This piece closes the rear of a servo motor, carries the floating rear bearing and houses the tachometer. Distances run back from the motor housing's rear face; 90° is the top, and angles run counterclockwise as seen from the shaft end.
- Housing 140 mm across, its corners cut back to leave panels 92 mm wide; bore 120 mm; four M6 on a 142 mm circle at 30, 150, 210, 330°.
- Bearing 52 x 15, its back at 15, then 2.8 mm for wave washer and shim (160 N). Belt load here: 210 N.
- Tachometer carrier: face at 24, spigot 65.9 x 2.5, body 74 mm, turned for timing; three M3 clamp screws on an 80 mm circle at 90, 210, 330°.
- Rear cover: joint at 62, bore 118 mm, 6.2 deep; four M4 on a 104 mm circle at 45° to the top.
- M23 receptacle at 110°, centred at 40.5: flange 26, M2.5 on a 19.8 mm square, rear barrel 18.6.
- Leads pass inside at 45 mm radius.
- IP65, 90 °C, 3,000 a year.

A bearing hub, a deep room and a receptacle pad in one piece suit a gravity die casting in A356, with 1° of draft outside and 1.5 mm of stock on the turned faces.

The bearing seat is turned to 52.02 mm so that the outer ring can slide, and is 17.8 mm deep for washer and shim. A 3.2 mm web behind it takes the spring's 160 N. Six ribs join the hub to the 119.9 mm spigot.

The carrier turns in a 66 mm recess on a flat shelf, which keeps it concentric while it is timed. Both outer spigots carry O-ring grooves. The cover's screws enter bosses inside the wall, and two notches outside the O-ring let a lever lift the cover.

The receptacle sits on a pad milled flat 63 mm from the axis, with blind threads. A second pad at 70° stays blind.

The model, in FreeCAD:

```python
"""Rear shield. The housing's rear face is z = 0, the shaft end lies toward +Z and the rear toward -Z; +Y is the top."""

import math
import FreeCAD as App
import Part
from FreeCAD import Vector

FRAME = 140
STOCK = 1.5  # on machined faces of castings
DRAFT, CORE_DRAFT = 1, 2
CLEARANCE_HOLE = {3: 3.4, 4: 4.5, 6: 6.6}
TAP_DRILL = {2.5: 2.05, 3: 2.5, 4: 3.3, 5: 4.2, 6: 5.0, 8: 6.8, 16: 14.5}
DRILL_POINT = 140
GLAND = {1.5: (1.15, 2.1), 2: (1.55, 2.7)}  # O-ring cord: depth and width of its groove, for 23 % squeeze and 75 % fill
SPIGOT_PLAY = 0.1
LEAD = 0.5  # lead-in chamfer
TIE_CIRCLE = 142
TIE_THREAD = 6
REAR_TIES = (30, 150, 210, 330)
CORNERS = (45, 135, 225, 315)
REAR_SPIGOT_D = 120
SPIGOT_L = 7
RIB_T = 5
RIB_COUNT = 6
REAR_BEARING = (25, 52, 15)  # 6205, floating
WAVE_ROOM = 2.5
SHIM_T = 0.3
PANEL_W = 92
RELIEF_R = 12
SHIELD_PLATE_T, SHIELD_D, SHIELD_L, SHIELD_STEP_Z, SHIELD_STEP = 6, 126.6, 62, -40, 0.4
TIE_BOSS_D, TIE_BOSS_H = 13, 2
SIDE_BOSS_ROOT_W, SIDE_BOSS_TIP_W, SIDE_BOSS_L = 13, 6, 8  # behind the middle of each side panel
PRY_ANGLES, PRY_R, PRY_W, PRY_CUTTER, PRY_DEPTH = (90, 270), 59.2, 14, 6, 2.5  # to lever the cover off, outside its O-ring
SHIELD_BORE, SHIELD_HUB_D, SHIELD_POCKET_Z, SHIELD_WEB_Z = 112, 64, -14, -21
SHELF_D, SHELF_Z, SHIELD_HOLE_D = 90, -24, 38
COVER_SPIGOT_D, COVER_SPIGOT_L = 118, 6
COVER_SCREW_CIRCLE, COVER_BOSS_D, SHIELD_HUB_Z = 104, 10, 1
COVER_TAP, CLAMP_TAP, SIGNAL_TAP = (4, 12, 14.5), (3, 7.4, 8.4), (2.5, 4.6, 5.4)
PAD_ANGLES, PAD_W, PAD_CAST_R, PAD_FACE_R, PAD_END_Z, BLIND_PAD_END_Z = (110, 70), 30, 65.5, 63, -55, -49
SIGNAL_Z = -40.5
SIGNAL_FLANGE = 26
SIGNAL_HOLES = 19.8
SIGNAL_PORT_D = 19
COVER_D = 123
CARRIER_SPIGOT_D = 66
CLAMP_CIRCLE = 80
CLAMP_ANGLES = (90, 210, 330)

ORIGIN = Vector(0, 0, 0)
UP, DOWN = Vector(0, 0, 1), Vector(0, 0, -1)


def polar(radius, angle):
    return radius * math.cos(math.radians(angle)), radius * math.sin(math.radians(angle))


def on_circle(diameter, angles, z=0):
    return [Vector(*polar(diameter / 2, angle), z) for angle in angles]


def on_square(side):
    return [(x * side / 2, y * side / 2) for x, y in ((1, 1), (-1, 1), (-1, -1), (1, -1))]


def turned_by(points, angle):
    c, s = polar(1, angle)
    return [(x * c - y * s, x * s + y * c, *radius) for x, y, *radius in points]


def lean(depth, angle=DRAFT):
    return depth * math.tan(math.radians(angle))


def outline(points, z=0):
    """A closed wire through corners (x, y); a third number rounds that corner."""
    corners = [Vector(*point[:2], z) for point in points]
    bends = []
    for k, point in enumerate(points):
        corner = corners[k]
        if len(point) == 2:
            bends.append((corner,))
            continue
        radius = point[2]
        back = (corners[k - 1] - corner).normalize()
        ahead = (corners[(k + 1) % len(corners)] - corner).normalize()
        half = back.getAngle(ahead) / 2
        inward = (back + ahead).normalize()
        reach = radius / math.tan(half)
        bends.append((corner + back * reach, corner + inward * (radius / math.sin(half) - radius), corner + ahead * reach))
    edges = []
    for bend, following in zip(bends, bends[1:] + bends[:1]):
        if len(bend) == 3:
            edges.append(Part.Arc(*bend).toShape())
        edges.append(Part.LineSegment(bend[-1], following[0]).toShape())
    return Part.Wire(edges)


def block(x0, x1, width, radius):
    """Corners of a rounded rectangle from x0 to x1, centred on the x axis."""
    return [(x1, -width / 2, radius), (x1, width / 2, radius), (x0, width / 2, radius), (x0, -width / 2, radius)]


def slot(length, width, z):
    """A slot along x, centred on the z axis, with its overall length."""
    a, r = (length - width) / 2, width / 2
    return Part.Wire([
        Part.LineSegment(Vector(-a, -r, z), Vector(a, -r, z)).toShape(),
        Part.Arc(Vector(a, -r, z), Vector(a + r, 0, z), Vector(a, r, z)).toShape(),
        Part.LineSegment(Vector(a, r, z), Vector(-a, r, z)).toShape(),
        Part.Arc(Vector(-a, r, z), Vector(-a - r, 0, z), Vector(-a, -r, z)).toShape(),
    ])


def half_section(points):
    """Corners (radius, z) of a round piece, to revolve about Z."""
    return Part.Face(outline(points).rotated(ORIGIN, Vector(1, 0, 0), 90))


def revolved(points):
    return half_section(points).revolve(ORIGIN, UP, 360)


def gland_ring(bore, z, cord):
    """The groove of an O-ring that seals in this bore, with its middle at z."""
    depth, width = GLAND[cord]
    a, b = bore / 2 - depth, (bore + 1) / 2
    return revolved([(a, z - width / 2), (b, z - width / 2), (b, z + width / 2), (a, z + width / 2)])


def point_length(diameter):
    return diameter / 2 / math.tan(math.radians(DRILL_POINT / 2))


def drilled(point, direction, diameter, depth):
    """What a drill takes away from this point on."""
    hole = Part.makeCylinder(diameter / 2, depth, point, direction)
    tip = Part.makeCone(diameter / 2, 0, point_length(diameter), point + direction * depth, direction)
    return hole.fuse(tip)


def tapped(point, direction, thread, depth, drill_depth):
    """A blind tapped hole from this point on, with the thread at its major diameter."""
    hole = drilled(point, direction, TAP_DRILL[thread], drill_depth)
    return hole.fuse(Part.makeCylinder(thread / 2, depth, point, direction)).removeSplitter()


def pocket_outline(inner_r, outer_r, rib, corner, z):
    """The room between two ribs, symmetric about the x axis, with rounded corners."""
    turn = App.Rotation(UP, -180 / RIB_COUNT)
    bends = []
    for rim, reach in ((inner_r, inner_r + corner), (outer_r, outer_r - corner)):
        off = rib / 2 + corner
        centre = Vector(math.sqrt(reach ** 2 - off ** 2), off, 0)
        on_rib = centre - Vector(0, corner, 0)
        on_rim = centre * (rim / reach)
        between = centre + (on_rib + on_rim - centre * 2).normalize() * corner
        bends.append([turn.multVec(p) + Vector(0, 0, z) for p in (on_rim, between, on_rib)])
    a, b = bends[0], bends[1][::-1]
    c, d = [[Vector(p.x, -p.y, p.z) for p in reversed(bend)] for bend in (b, a)]
    return Part.Wire([
        Part.Arc(*a).toShape(),
        Part.LineSegment(a[2], b[0]).toShape(),
        Part.Arc(*b).toShape(),
        Part.Arc(b[2], Vector(outer_r, 0, z), c[0]).toShape(),
        Part.Arc(*c).toShape(),
        Part.LineSegment(c[2], d[0]).toShape(),
        Part.Arc(*d).toShape(),
        Part.Arc(d[2], Vector(inner_r, 0, z), a[0]).toShape(),
    ])


def rib_pocket(inner_d, outer_d, depth):
    """The cored room between two ribs, from its mouth at z = 0 down."""
    inset = lean(depth, CORE_DRAFT)
    mouth = pocket_outline(inner_d / 2, outer_d / 2, RIB_T, 4, 0)
    floor = pocket_outline(inner_d / 2 + inset, outer_d / 2 - inset, RIB_T + 2 * inset, 4 - inset, -depth)
    pocket = Part.makeLoft([mouth, floor], True, True)
    return pocket.makeFillet(2.5, [e for e in pocket.Edges if e.CenterOfMass.z < -depth + 0.01])


def cross_corners(inset=0):
    """Four panels with relieved corners, counterclockwise from the top right."""
    top, side, edge = FRAME / 2 - inset, PANEL_W / 2 - inset, 1.5 - inset
    quarter = [(side, side, RELIEF_R + inset), (side, top, edge), (-side, top, edge)]
    return [corner for k in range(4) for corner in turned_by(quarter, 90 * k)]


SHIELD_END = -SHIELD_L - COVER_SPIGOT_L
SHIELD_SEAT_FLOOR = -REAR_BEARING[2] - WAVE_ROOM - SHIM_T
SHIELD_WAIST = SHIELD_SEAT_FLOOR + STOCK
SHIELD_GLANDS = [(REAR_SPIGOT_D, SPIGOT_L / 2, 2), (COVER_SPIGOT_D, -SHIELD_L - COVER_SPIGOT_L / 2, 1.5)]
SHIELD_SPIGOT = [((REAR_SPIGOT_D - SPIGOT_PLAY) / 2 - LEAD, SPIGOT_L), ((REAR_SPIGOT_D - SPIGOT_PLAY) / 2, SPIGOT_L - LEAD), ((REAR_SPIGOT_D - SPIGOT_PLAY) / 2, 0), (90, 0)]
SHIELD_BEARING_SEAT = [(REAR_BEARING[1] / 2 + 0.8, SHIELD_HUB_Z), (REAR_BEARING[1] / 2 + 0.01, 0), (REAR_BEARING[1] / 2 + 0.01, SHIELD_SEAT_FLOOR), (SHIELD_HOLE_D / 2, SHIELD_SEAT_FLOOR), (SHIELD_HOLE_D / 2, SHELF_Z)]
SHIELD_RIM = [((COVER_SPIGOT_D - SPIGOT_PLAY) / 2 - LEAD, SHIELD_END), ((COVER_SPIGOT_D - SPIGOT_PLAY) / 2, SHIELD_END + LEAD), ((COVER_SPIGOT_D - SPIGOT_PLAY) / 2, -SHIELD_L),
              (COVER_D / 2 - 0.4, -SHIELD_L), (COVER_D / 2 - 0.4, -SHIELD_L + 2), (COVER_D / 2 + 1.6, -SHIELD_L + 4)]
SHIELD_SHELF = [(SHELF_D / 2, SHELF_Z), (CARRIER_SPIGOT_D / 2 + LEAD, SHELF_Z), (CARRIER_SPIGOT_D / 2, SHELF_Z + LEAD), (CARRIER_SPIGOT_D / 2, SHIELD_WEB_Z), (SHIELD_HOLE_D / 2, SHIELD_WEB_Z)]
PAD_MILLED_Z = SIGNAL_Z + SIGNAL_FLANGE / 2 + 1.5


def boss_roots(edges):
    """Where the flanks of the screw bosses meet the wall."""
    roots = []
    for edge in edges:
        centre = edge.CenterOfMass
        # the seam of the wall lies at y = 0
        if edge.BoundBox.ZLength > 15 and math.hypot(centre.x, centre.y) > COVER_SCREW_CIRCLE / 2 + 2 and abs(centre.y) > 1:
            roots.append(edge)
    return roots


def shield_casting():
    plate_z, end_z, spigot_r, hub_r = -SHIELD_PLATE_T, SHIELD_END - STOCK, REAR_SPIGOT_D / 2 + STOCK, SHIELD_HUB_D / 2
    root_r, seat_r, hole_r = SHIELD_D / 2, REAR_BEARING[1] / 2 - STOCK, SHIELD_HOLE_D / 2 - STOCK
    step_r = root_r - lean(plate_z - SHIELD_STEP_Z)

    room = revolved([
        (0, end_z), (SHIELD_BORE / 2, end_z), (SHIELD_BORE / 2 - lean(SHIELD_WEB_Z - end_z, 1.5), SHIELD_WEB_Z, 3), (SHELF_D / 2, SHIELD_WEB_Z, 2), (SHELF_D / 2 - 0.8, SHELF_Z - STOCK),
        (CARRIER_SPIGOT_D / 2 - STOCK, SHELF_Z - STOCK), (CARRIER_SPIGOT_D / 2 - STOCK - 0.3, SHIELD_WEB_Z - STOCK, 1.5), (hole_r + 0.3, SHIELD_WEB_Z - STOCK), (hole_r, SHIELD_WAIST), (0, SHIELD_WAIST)])
    boss_top = SHIELD_WEB_Z + 0.5
    growth = 2 * lean(boss_top - end_z, 1.5)
    screw_boss = Part.makeLoft([
        slot(COVER_BOSS_D + 6, COVER_BOSS_D, end_z),
        slot(COVER_BOSS_D + 6 + growth, COVER_BOSS_D + growth, boss_top)], True, True)
    screw_boss = screw_boss.translated(Vector(COVER_SCREW_CIRCLE / 2 + 3, 0, 0))
    room = room.cut([screw_boss.rotated(ORIGIN, UP, angle) for angle in CORNERS]).removeSplitter()
    room = room.makeFillet(1.5, boss_roots(room.Edges))

    sections = []
    for z, width in ((plate_z, SIDE_BOSS_ROOT_W), (plate_z - SIDE_BOSS_L, SIDE_BOSS_TIP_W)):
        x = FRAME / 2 - 0.1 - lean(STOCK - z)
        sections.append(outline(block(x - 10, x, width, 1), z))
    side_boss = Part.makeLoft(sections, True, True)

    casting = Part.makeLoft([outline(cross_corners(), STOCK), outline(cross_corners(lean(STOCK - plate_z)), plate_z)], True, True)
    pieces = [
        revolved([
            (0, -1), (root_r + 2, -1), (root_r + 2, plate_z), (root_r, plate_z, 1.5), (step_r, SHIELD_STEP_Z), (step_r - SHIELD_STEP, SHIELD_STEP_Z - SHIELD_STEP),
            (step_r - SHIELD_STEP - lean(SHIELD_STEP_Z + SHIELD_L), -SHIELD_L - STOCK), (COVER_SPIGOT_D / 2 + STOCK + 0.3, -SHIELD_L - STOCK), (COVER_SPIGOT_D / 2 + STOCK, end_z), (0, end_z)]),
        revolved([(spigot_r - 7.3, 0), (spigot_r - 7, SPIGOT_L + STOCK), (spigot_r, SPIGOT_L + STOCK), (spigot_r + 0.3, STOCK, 1.5), (spigot_r + 3, STOCK), (spigot_r + 3, 0)]),
        revolved([(0, 0), (hub_r, 0), (hub_r - 0.2, SHIELD_HUB_Z + STOCK), (0, SHIELD_HUB_Z + STOCK)]),
    ]
    for angle, pad_end in zip(PAD_ANGLES, (PAD_END_Z, BLIND_PAD_END_Z)):  # pads for the feedback receptacle and, left blind, for a second one
        inset = lean(plate_z - pad_end)
        pad = Part.makeLoft([
            outline(block(PAD_CAST_R - 14, PAD_CAST_R, PAD_W, 1.5), plate_z),
            outline(block(PAD_CAST_R - 14 + inset, PAD_CAST_R - inset, PAD_W - 2 * inset, 1.5 - inset), pad_end)], True, True)
        pieces.append(pad.rotated(ORIGIN, UP, angle))
    pieces += [side_boss, side_boss.rotated(ORIGIN, UP, 180)]
    for point in on_circle(TIE_CIRCLE, REAR_TIES, plate_z):
        pieces.append(Part.makeCone(TIE_BOSS_D / 2, TIE_BOSS_D / 2 - lean(TIE_BOSS_H + 1, 5), TIE_BOSS_H + 1, point, DOWN))
    for piece in pieces:
        casting = casting.fuse(piece).removeSplitter()

    casting = casting.cut(room).removeSplitter()
    casting = casting.cut(revolved([(0, SHIELD_WAIST), (seat_r - 0.7, SHIELD_WAIST, 2), (seat_r, SHIELD_HUB_Z + STOCK), (0, SHIELD_HUB_Z + STOCK)])).removeSplitter()
    pocket = rib_pocket(SHIELD_HUB_D + 1, REAR_SPIGOT_D - 13, STOCK - SHIELD_POCKET_Z).translated(Vector(0, 0, STOCK))
    return casting.cut([pocket.rotated(ORIGIN, UP, k * 360 / RIB_COUNT) for k in range(RIB_COUNT)]).removeSplitter()


shield = shield_casting()
for contour in (
    [(50, SPIGOT_L), *SHIELD_SPIGOT, (90, 12), (50, 12)],
    [(35, SHIELD_HUB_Z), *SHIELD_BEARING_SEAT, (0, SHELF_Z), (0, 12), (35, 12)],
    [(40, SHIELD_END), *SHIELD_RIM, (70, SHIELD_RIM[-1][1]), (70, -80), (40, -80)],
    [*SHIELD_SHELF, (0, SHIELD_WEB_Z), (0, -80), (SHELF_D / 2, -80)],
):
    shield = shield.cut(revolved(contour)).removeSplitter()
for gland in SHIELD_GLANDS:
    shield = shield.cut(gland_ring(*gland)).removeSplitter()

for point in on_circle(TIE_CIRCLE, REAR_TIES, -SHIELD_PLATE_T - TIE_BOSS_H):
    shield = shield.cut(Part.makeCylinder(TIE_BOSS_D / 2, 2, point, DOWN))
    shield = shield.cut(Part.makeCylinder(CLEARANCE_HOLE[TIE_THREAD] / 2, 40, point - Vector(0, 0, 20), UP))
for point in on_circle(COVER_SCREW_CIRCLE, CORNERS, SHIELD_END):
    shield = shield.cut(tapped(point, UP, *COVER_TAP))
for point in on_circle(CLAMP_CIRCLE, CLAMP_ANGLES, SHELF_Z):
    shield = shield.cut(tapped(point, UP, *CLAMP_TAP))

pry_slot = Part.Face(slot(PRY_W, PRY_CUTTER, PRY_DEPTH - SHIELD_L)).extrude(Vector(0, 0, -PRY_DEPTH - 1))
for point in on_circle(2 * PRY_R + PRY_CUTTER, PRY_ANGLES):
    shield = shield.cut(pry_slot.translated(point))

# the receptacle's seat, drawn toward +X and turned to its pad
inward = Vector(-1, 0, 0)
signal_cuts = [
    Part.makeBox(5, PAD_W + 4, SIGNAL_FLANGE + 8, Vector(PAD_FACE_R, -(PAD_W + 4) / 2, PAD_MILLED_Z - SIGNAL_FLANGE - 8)),
    Part.makeCylinder(SIGNAL_PORT_D / 2, 12, Vector(PAD_FACE_R, 0, SIGNAL_Z), inward),
]
for y, z in on_square(SIGNAL_HOLES):
    signal_cuts.append(tapped(Vector(PAD_FACE_R, y, SIGNAL_Z + z), inward, *SIGNAL_TAP))
for cutter in signal_cuts:
    shield = shield.cut(cutter.rotated(ORIGIN, UP, PAD_ANGLES[0]))

result = shield.removeSplitter()
Part.show(result)
```
